- First link of a tendon-driven robot finger; 40 a year, used dry and indoors.
- Datum: the root pin's axis; x toward the fingertip, z toward the palm side, mm.
- Root: a bronze bush of 3.16 outside diameter, bonded into this link, turns on a 1.96 pin in a fork 10.7 wide inside. A torsion spring 7.55 in diameter and 7.8 long sits round the bush, centred. Its leg, of 0.85 wire, reaches to x 7 at y -3.5, z -3.35 and pushes this link open.
- Outer joint: a 1.96 pin at x 45, z 1.5. The next link's hinge is 10.6 wide over its bush. Its spring's leg, of 0.75 wire, reaches back to x 38 at y 3.5, z -1.9 and needs a rest on its back side. The pin's head and clip need 13.2 between their seats.
- Both neighbours' end faces stand 4 from the pins. Each joint bends 0 to 90° toward the palm and needs a stop at both ends.
- A 0.8 cord passes through at z 5.75, pulling up to 39 N, and bends with the joints.
- Fingers stand 19 apart at their roots; keep within 16 across.
- Worst load: 15 N sideways, 102 from the root pin.

Two hinges and a cord have to share a slim link. I make it 14 mm round, sawn from 7075-T6 bar and milled from both sides and both ends, with one window drilled from the palm side. The strong alloy is for the ears: the inner pair is 1.05 mm thick, and the outer pair 1.25 mm at the pin. The sideways push puts 171 N on each inner ear, or 58 MPa nominal.

A 10 mm bore from the outer end lightens the link, and its wall takes the leg of the outer joint's spring. It leaves 0.8 mm of wall on the palm side, and its drill point leads the cord toward the root as it is threaded, if the cord is kept to that wall: the point's centre is blind, so draw the cord through with a thin wire put in from the root.

Each end face lies 4 mm from its pin and turns into a 45° bevel. Two such bevels meet at 90°, and lips on the back meet when the finger is straight, so all stops are part of the links. The cord leaves each end over a polished curve of 2 mm radius instead of a sharp edge. A 3.5 mm window near the outer joint shows it.

CAD program (FreeCAD, mm):

```python
"""Base phalanx. The origin lies 1.5 to the palm side of the root pin's axis, so that pin is at z = -1.5 and the outer pin at z = 0."""

import math
import FreeCAD as App
import Part
from FreeCAD import Vector

FINGER_D = 14
PIN_OFFSET = 1.5  # the outer pins lie to the palm side of the finger's centre
KNUCKLE_DROP = 1.5  # a knuckle's pin lies lower, so that the tendon has its longest lever there
CROWN, BACK = FINGER_D / 2 - PIN_OFFSET, -FINGER_D / 2 - PIN_OFFSET
HINGE_GAP = 4  # from a pin to the end face of each link
LIP_TOP = -5.8  # from a pin; the lips below this meet when the finger is straight
NOTCH_R = 1.3
INNER_EAR_R, INNER_EAR_IN, INNER_EAR_OUT = 3, 3.95, 5
OUTER_EAR_R, OUTER_EAR_IN, LEAD_IN = 2, 5.35, 0.3
PIN_D = 2
PIN_GRIP = 13.2
PIN_SEAT_D = 5
BUSH_D = 3.2
TENDON_HOLE = 1.6
TENDON_SLOT_W, TENDON_SLOT_FLOOR, TENDON_ROOF = 2, 2.3, 4.65
BORE_ROOF = TENDON_ROOF + 0.05  # the tendon's hole and the core bore stand back from the slot's roof, so that the tendon meets no ledge
TENDON_Z = BORE_ROOF - TENDON_HOLE / 2
MOUTH_R, MOUTH_ANGLE = 2, 80  # the polished curve round which the tendon leaves a link
WINDOW_D = 3.5  # at a finger's middle joint the tendon lies open again behind the bridge that guides it
CORE_D, CORE_FLOOR = 10, 8  # bore that lightens a phalanx and leads its tendon
CORE_Z = BORE_ROOF - CORE_D / 2
COIL_RADIUS, COIL_PITCH, COIL_TURNS = 3.4, 0.78, 9
LEG_HOLE_D, LEG_HOLE_DEPTH = 1.2, 3.5
LEG_HOLE_Y, LEG_HOLE_Z = COIL_TURNS * COIL_PITCH / 2 - 0.2, -COIL_RADIUS + 0.1  # a leg of 0.75 or 0.85 wire fits, and bears on the hole's floor
BEVEL = 45
ROOT_MOUTH, FAR_MOUTH, FAR_WINDOW = 9.3, 6.7, 10.4
DRILL_POINT = 118

length = 45  # pin to pin


def bevel_foot():
    """Height above the pin at which an end face turns into its bevel, whose plane runs through the pin."""
    return HINGE_GAP / math.tan(math.radians(BEVEL))


def link_end(ear_r, drop):
    """What is cut from a link's end, about the pin: bevel, ear, notch and lip are left."""
    top = CROWN + drop + 1
    inset = HINGE_GAP - NOTCH_R
    bulge = NOTCH_R * (1 - math.sqrt(0.5))

    def lines(*points):
        return Part.makePolygon([Vector(x, -FINGER_D, z) for x, z in points]).Edges

    def arc(*points):
        return Part.Arc(*[Vector(x, -FINGER_D, z) for x, z in points]).toShape()

    def round_corner(z, side):
        return arc((inset, z), (HINGE_GAP - bulge, z + side * bulge), (HINGE_GAP, z + side * NOTCH_R))

    edges = [round_corner(LIP_TOP, 1)]
    edges += lines((HINGE_GAP, LIP_TOP + NOTCH_R), (HINGE_GAP, -ear_r - NOTCH_R))
    edges.append(round_corner(-ear_r, -1))
    edges += lines((inset, -ear_r), (0, -ear_r))
    edges.append(arc((0, -ear_r), (-ear_r, 0), (0, ear_r)))
    if ear_r < HINGE_GAP - NOTCH_R:
        edges += lines((0, ear_r), (inset, ear_r))
        edges.append(round_corner(ear_r, 1))
        start = [(HINGE_GAP, ear_r + NOTCH_R)]
    else:
        start = [(0, ear_r), (HINGE_GAP, ear_r)]
    edges += lines(
        *start,
        (HINGE_GAP, bevel_foot()),
        (top * math.tan(math.radians(BEVEL)), top),
        (-HINGE_GAP, top),
        (-HINGE_GAP, BACK - 1),
        (0, BACK - 1),
        (0, LIP_TOP),
        (inset, LIP_TOP),
    )
    return Part.Face(Part.Wire(edges)).extrude(Vector(0, 2 * FINGER_D, 0))


def ear_clearance(y0, y1):
    """Clears the ear between y0 and y1 down to the link's end face."""
    return Part.makeBox(2 * HINGE_GAP, y1 - y0, FINGER_D, Vector(-HINGE_GAP, y0, LIP_TOP + NOTCH_R + 0.2))


def lead_in():
    """Chamfers the mouth of a fork whose ears point along x."""
    x0, x1 = OUTER_EAR_R - LEAD_IN, OUTER_EAR_R + LEAD_IN
    y0, y1 = OUTER_EAR_IN, OUTER_EAR_IN + 2 * LEAD_IN
    z = -OUTER_EAR_R
    mouth = Part.makePolygon([Vector(x0, -y0, z), Vector(x1, -y1, z), Vector(x1, y1, z), Vector(x0, y0, z), Vector(x0, -y0, z)])
    return Part.Face(mouth).extrude(Vector(0, 0, 2 * OUTER_EAR_R))


def mouth_roof(reach, angle):
    """x and z of the curve round which the tendon leaves a link."""
    return reach - MOUTH_R * math.sin(math.radians(angle)), TENDON_ROOF + MOUTH_R * (1 - math.cos(math.radians(angle)))


def slot_section(x, top):
    r = TENDON_SLOT_W / 2
    low, high = TENDON_SLOT_FLOOR + r, top - r
    return Part.Wire([
        Part.LineSegment(Vector(x, r, low), Vector(x, r, high)).toShape(),
        Part.Arc(Vector(x, r, high), Vector(x, 0, top), Vector(x, -r, high)).toShape(),
        Part.LineSegment(Vector(x, -r, high), Vector(x, -r, low)).toShape(),
        Part.Arc(Vector(x, -r, low), Vector(x, 0, TENDON_SLOT_FLOOR), Vector(x, r, low)).toShape(),
    ])


def tendon_mouth(reach):
    """The slot from the link's end, and the flare that leads into it."""
    roof = [mouth_roof(reach, MOUTH_ANGLE * k / 4) for k in range(5)]
    sections = [slot_section(x, top) for x, top in roof]
    flare = Part.makeLoft(sections, True, False, False, 8)
    slot = Part.Face(sections[-1]).extrude(Vector(-roof[-1][0], 0, 0))
    return [slot, flare]


def bore(at, along, d, depth):
    return Part.makeCylinder(d / 2, depth, at, along)


def placed(place, shapes):
    return [shape.transformed(place.toMatrix()) for shape in shapes]


root_pin = App.Placement(Vector(0, 0, -KNUCKLE_DROP), App.Rotation())
far = App.Placement(Vector(length, 0, 0), App.Rotation(Vector(0, 0, 1), 180))
fork = App.Placement(Vector(length, 0, 0), App.Rotation())

link = Part.makeCylinder(FINGER_D / 2, length + 2 * INNER_EAR_R + 1, Vector(-INNER_EAR_R - 0.5, 0, -PIN_OFFSET), Vector(1, 0, 0))

# The inner ears with the bush's seat, the spring's seat and the tendon's hole.
cuts = placed(root_pin, [
    link_end(INNER_EAR_R, KNUCKLE_DROP),
    ear_clearance(-FINGER_D, -INNER_EAR_OUT),
    ear_clearance(-INNER_EAR_IN, INNER_EAR_IN),
    ear_clearance(INNER_EAR_OUT, FINGER_D),
    bore(Vector(0, FINGER_D / 2, 0), Vector(0, -1, 0), BUSH_D, FINGER_D),
    bore(Vector(HINGE_GAP - 1, -LEG_HOLE_Y, LEG_HOLE_Z), Vector(1, 0, 0), LEG_HOLE_D, LEG_HOLE_DEPTH + 1),
])
cuts.append(bore(Vector(HINGE_GAP - 1, 0, TENDON_Z), Vector(1, 0, 0), TENDON_HOLE, CORE_FLOOR + 1 - HINGE_GAP + 1))

cuts += placed(far, [link_end(OUTER_EAR_R, 0), ear_clearance(-OUTER_EAR_IN, OUTER_EAR_IN)])
cuts += placed(fork, [lead_in()])
cuts += tendon_mouth(ROOT_MOUTH)
cuts += placed(far, tendon_mouth(FAR_MOUTH))

cuts.append(bore(Vector(length, FINGER_D / 2, 0), Vector(0, -1, 0), PIN_D, FINGER_D))
# Spot faces for the head and the clip of the hinge pin.
for side in (1, -1):
    cuts.append(bore(Vector(length, side * FINGER_D / 2, 0), Vector(0, -side, 0), PIN_SEAT_D, (FINGER_D - PIN_GRIP) / 2))
# the drill's point leads in a tendon that is kept to the palm side
cuts.append(bore(Vector(length, 0, CORE_Z), Vector(-1, 0, 0), CORE_D, length - CORE_FLOOR))
cuts.append(Part.makeCone(CORE_D / 2, 0, CORE_D / 2 / math.tan(math.radians(DRILL_POINT / 2)), Vector(CORE_FLOOR, 0, CORE_Z), Vector(-1, 0, 0)))
cuts.append(bore(Vector(length - FAR_WINDOW, 0, CROWN), Vector(0, 0, -1), WINDOW_D, CROWN - TENDON_Z + 0.3))

for tool in cuts:
    link = link.cut(tool)

result = link.removeSplitter()
Part.show(result)
```
